Upright mounting plates for switchgear stand on a machine's floor, each held by a row of screws at its foot. They need support from behind, or they rock when units are clipped on.

From the floor's surface and the plate's rear face:

- The plate has a clearance hole for an M5 screw, 238 mm up. The screw is put in from the front, and nobody can reach a loose nut behind.
- The floor has an M5 thread, 123 mm behind the plate.
- The plate is 3 mm thick and up to 475 mm high. A hand pushes with 100 N at its top, shared by two supports.
- Dry electrics bay.

Two supports per plate and two plates per machine make 96 a year.

A push of 100 N at 475 mm becomes 100 × 475/238 = 200 N at the screws' height, or 100 N for each support. A slanting strut takes that along its length, where flat strip is strong enough.

I use 3 mm galvanised steel, 25 mm wide, laser cut and folded at both ends. The zinc saves a coating. The strut runs 246 mm at 26° from upright, so it carries 100/sin 26° = 230 N. It would buckle at π² × 210,000 × 56/246² = 1.9 kN.

The two ends are pads 28 mm long, one flat on the plate and one flat on the floor, with the holes 16 mm from the bends. The upper pad has a clinch nut on its rear side, so the screw from the front needs no second hand. The lower pad has a plain 5.5 mm hole.

The part in OpenSCAD (millimetres):

```openscad
/* Plate brace. Y runs up from the floor's surface. Z = 0 is the mounting plate's front face, so its rear face is at Z = -3. */

$fn = 96;

FLOOR_T = 3;
BRACE_W = 25;
BRACE_H = 222;
BRACE_REACH = 110;
BRACE_PAD = 28;
BRACE_EYE = 16;

CLEARANCE = 5.5;   // M5 screw
CLINCH_NUT = 6.4;  // M5 clinch nut
SCREW_LENGTH = 10;

BEND_R = FLOOR_T;  // inside bend radius
BEND_STEPS = 24;
SLOPE = atan2(BRACE_REACH - FLOOR_T, BRACE_H);
eps = 0.01;

// Unit vector to the left of a heading
function left(heading) = [-sin(heading), cos(heading)];

// Centre of a left-hand bend between headings a and b
function bend_centre(corner, a, b) =
    corner + (left(a) + left(b)) * (BEND_R + FLOOR_T) / (1 + cos(b - a));

function bend_arc(centre, r, a, b) =
    [for (i = [0:BEND_STEPS]) centre - r * left(a + (b - a) * i / BEND_STEPS)];

// Folded sheet: the metal lies to the left of the line from the upper pad to the foot
module folded_profile() {
    down = 180 + SLOPE;
    top = bend_centre([BRACE_H, -FLOOR_T], 180, down);
    foot = bend_centre([0, -BRACE_REACH], down, 270);
    outer_r = BEND_R + FLOOR_T;

    polygon(concat(
        [[BRACE_H + BRACE_PAD, -FLOOR_T]],
        bend_arc(top, outer_r, 180, down),
        bend_arc(foot, outer_r, down, 270),
        [[0, -BRACE_REACH - BRACE_PAD], [FLOOR_T, -BRACE_REACH - BRACE_PAD]],
        bend_arc(foot, BEND_R, 270, down),
        bend_arc(top, BEND_R, down, 180),
        [[BRACE_H + BRACE_PAD, -2 * FLOOR_T]]
    ));
}

// Round hole from z0 to z1
module bore(d, z0, z1) {
    translate([0, 0, z0 - eps])
        cylinder(d = d, h = z1 - z0 + 2 * eps);
}

module plate_brace() {
    difference() {
        rotate([90, 0, 90])
            linear_extrude(height = BRACE_W, center = true)
                folded_profile();

        // The hole of the clinch nut in the upper pad
        translate([0, BRACE_H + BRACE_EYE, 0])
            bore(CLINCH_NUT, -2 * FLOOR_T, 0);

        // Clearance hole for the foot screw
        translate([0, FLOOR_T, -BRACE_REACH - BRACE_EYE])
            rotate([-90, 0, 0])
                bore(CLEARANCE, -SCREW_LENGTH, 0);
    }
}

plate_brace();
```
